Design the upright plate that carries the brush drive and power supply of a screw feeder, 400 a year. A vibrating rail passes through it and must never touch it.

y is from the rail's centreline, z from the bench. The base's top is z = 34, the case's inner walls y = ±88.5, the cover's underside z = 268.5. The base's side flanges stand inside the walls, with their inner faces at y = ±84.5, up to z = 54, and are bent to a 4 mm inside radius. Under the middle of the plate's thickness the base has holes for M4 screws at y = ±45 and 4 mm dowels at y = ±55. Leads need the space in front of y = -65 below z = 172.

Passing through: vibrator, y = ±20 up to z = 99; its post, y = -10.7 to 4.4 up to 194; rail, y = ±4.7 up to 209. All three are already on the base when the plate goes in.

Carried, at (y, z): 10 mm shaft bush (0, 247); gear motor (-35, 125), boss 12, three M3 on 31; 0.6 kg supply, M3 at (62.5, 71) and (62.5, 148); tray brackets, M3 at (±73, 252); sensor, M3 at (±9, 221); tie rod, M3 at (25, 244); 20 mm cable hole (68, 188); socket plate, M4 in the rear edge, y = 85, at z = 84 and 166.

The plate has to come down over parts already in place, so its opening runs out through the foot. That makes it a portal: legs 38 and 56 mm wide at the base, and a 54 mm bridge above the rail. The opening leaves 4 mm beside the vibrator and about 2 mm round post and rail, far more than they move.

I choose 8 mm aluminium, because base and socket plate are screwed into its edge. An M4 thread there leaves 2 mm of metal on each side. Two dowel holes in the foot fix the position of the shaft bush.

The outline and openings are laser-cut. A laser edge isn't square enough to stand on, so the foot is milled, and then the holes are drilled, reamed and tapped. Motor and tie rod screws are countersunk.

The front edge stays at y = -62 up to z = 172 for the leads, and widens above that to 85 mm for the tray brackets. The plate is anodised, but not all over: the coating insulates, and 230 V leads pass through the cable hole. The underside of the foot and its two M4 threads are masked, so that bare metal stands on the earthed base and earths the plate.

The model, in OpenSCAD:

```openscad
// Rail bulkhead. The program's x and y are the brief's y and z; its z runs through the plate, from the countersunk face at 0 to the motor's face at 8.

$fn = 96;
eps = 0.01;

WORK_D = 3;
PITCH = 0.7;  // M4
CLEAR = 3.4;  // M3
SUNK_D = 6.72;  // ISO 10642 head, M3
DOWEL_D = 4;  // ISO 2338
DOWEL_LENGTH = 12;
FOOT_H = 30;
BOTTOM = FOOT_H;
BASE_T = 4;
DECK = BOTTOM + BASE_T;
SOCKET_PLATE_SCREW_Z = [84, 166];
PLATE_T = 8;
BULKHEAD_TOP = 265;
BULKHEAD_HALF = 85;
BULKHEAD_WAIST = 62;
BULKHEAD_SHOULDER = 172;
BULKHEAD_SCREW_Y = 45;
DOWEL_Y = 55;
RAIL_BULKHEAD_HEEL = [80, 58];
HARNESS_AT = [68, 188];
HARNESS_HOLE = 20;
MOTOR_BOSS_D = 12;
MOTOR_PCD = 31;
MOTOR_SCREWS = [for (a = [30, 150, 270]) MOTOR_PCD / 2 * [cos(a), sin(a)]];
TRAY_HALF = 84;
ANGLE_HOLE = 11;
TRAY_ANGLE_Z = 252;
BRUSH_Z = 247;
BUSH_D = 10;
TIE_AT = [25, 244];
CRANK_R = 9;
ROCKER_R = 26;
LINK_LENGTH = 122;
CRANK_AT = [-ROCKER_R - CRANK_R, BRUSH_Z - LINK_LENGTH];
RAIL_TOP = 205;
RAIL_NOTCH = 12;
RAIL_T = 3;
RAIL_SLOT = WORK_D + 0.3;
RAIL_SIDE = RAIL_SLOT / 2 + RAIL_T;
BOLT_Z = RAIL_TOP - 16.5;
CARRIER_BAR = 10;
POST_EAR = 6;
POST_Y = -RAIL_SIDE - POST_EAR;
VIBRATOR_W = 40;
VIBRATOR_H = 65;
VIBRATOR_TOP = DECK + VIBRATOR_H;
VIBRATOR_GATE = VIBRATOR_W / 2 + 4;
FORK_SCREW_Y = 9;
FORK_SCREW_Z = 221;
SUPPLY_AT = [62.5, 39];
SUPPLY_SCREW_Z = [32, 109];

// Bores start at the origin and run along +z.
module bore(d, depth) {
    translate([0, 0, -eps])
        cylinder(d = d, h = depth + eps);
}

// A blind thread, drilled three pitches deeper.
module tapped(d, depth) {
    bore(d, depth);
    bore(d - PITCH, depth + 3 * PITCH);
}

module through(point, d) {
    translate(point)
        bore(d, PLATE_T + eps);
}

module countersunk(point, d) {
    through(point, CLEAR);
    translate([point[0], point[1], -eps])
        cylinder(r1 = SUNK_D / 2 + eps, r2 = d / 2, h = (SUNK_D - d) / 2 + eps);
}

function unit(v) = v / norm(v);

// The arc that rounds corner p between its neighbours a and b.
function corner_arc(a, p, b, r) =
    let (
        u = unit(a - p),
        v = unit(b - p),
        half_angle = acos(u * v) / 2,
        centre = p + unit(u + v) * r / sin(half_angle),
        start = p + u * r / tan(half_angle) - centre,
        from = atan2(start[1], start[0]),
        turn = (180 - 2 * half_angle) * sign(v[0] * u[1] - v[1] * u[0]),
        steps = ceil($fn * abs(turn) / 360)
    )
    [for (i = [0 : steps]) centre + r * [cos(from + turn * i / steps), sin(from + turn * i / steps)]];

// A polygon; a third number at a corner is its own radius.
module outline(points, radius = 0) {
    n = len(points);
    corners = [for (p = points) [p[0], p[1]]];
    polygon([
        for (i = [0 : n - 1])
            let (r = len(points[i]) > 2 ? points[i][2] : radius)
            each r > 0
                ? corner_arc(corners[(i + n - 1) % n], corners[i], corners[(i + 1) % n], r)
                : [corners[i]]
    ]);
}

// The plain plate: its front edge stands back below for the leads; heel: the corner where its rear edge widens, above the base's flange.
module bulkhead(half, heel) {
    linear_extrude(PLATE_T)
        outline([
            [-BULKHEAD_WAIST, DECK, 0],
            [heel[0], DECK, 0],
            heel,
            [half, heel[1] + 2 * (half - heel[0])],
            [half, BULKHEAD_TOP, 1],
            [-half, BULKHEAD_TOP, 1],
            [-half, BULKHEAD_SHOULDER + 2 * (half - BULKHEAD_WAIST)],
            [-BULKHEAD_WAIST, BULKHEAD_SHOULDER]
        ], radius = 4);
}

// The foot is tapped for the base.
module foot_holes() {
    for (side = [-1, 1])
        translate([side * BULKHEAD_SCREW_Y, DECK, PLATE_T / 2])
            rotate([-90, 0, 0])
                tapped(4, 11);
}

module dowel_holes() {
    for (side = [-1, 1])
        translate([side * DOWEL_Y, DECK, PLATE_T / 2])
            rotate([-90, 0, 0])
                bore(DOWEL_D + 0.05, DOWEL_LENGTH - BASE_T + 2);
}

module motor_seat(point) {
    through(point, MOTOR_BOSS_D + 0.05);
    for (screw = MOTOR_SCREWS)
        countersunk(point + screw, 3);
}

module angle_holes(half, z) {
    for (side = [-1, 1])
        through([side * (half - ANGLE_HOLE), z], 3);
}

module rail_opening() {
    gate = VIBRATOR_GATE;
    slot = RAIL_NOTCH / 2 + 1;
    arch = VIBRATOR_TOP + 8;
    ear = BOLT_Z + CARRIER_BAR / 2 + 2;
    rear = [[gate, DECK - 1, 0], [gate, arch], [slot, arch], [slot, RAIL_TOP + 6]];
    front = [
        [-slot, RAIL_TOP + 6], [-slot, ear, 2], [POST_Y - 2, ear, 2],
        [POST_Y - 2, arch], [-gate, arch], [-gate, DECK - 1, 0]
    ];
    translate([0, 0, -eps])
        linear_extrude(PLATE_T + 2 * eps)
            outline(concat(rear, front), radius = 3);
}

difference() {
    bulkhead(BULKHEAD_HALF, RAIL_BULKHEAD_HEEL);
    foot_holes();
    rail_opening();
    motor_seat(CRANK_AT);
    angle_holes(TRAY_HALF, TRAY_ANGLE_Z);
    dowel_holes();
    for (z = SOCKET_PLATE_SCREW_Z)
        translate([BULKHEAD_HALF, z, PLATE_T / 2])
            rotate([0, -90, 0])
                tapped(4, 9.5);
    through([0, BRUSH_Z], BUSH_D);
    through(HARNESS_AT, HARNESS_HOLE);
    countersunk(TIE_AT, 3);
    for (side = [-1, 1])
        through([side * FORK_SCREW_Y, FORK_SCREW_Z], 3);
    for (z = SUPPLY_SCREW_Z)
        through(SUPPLY_AT + [0, z], CLEAR);
}
```
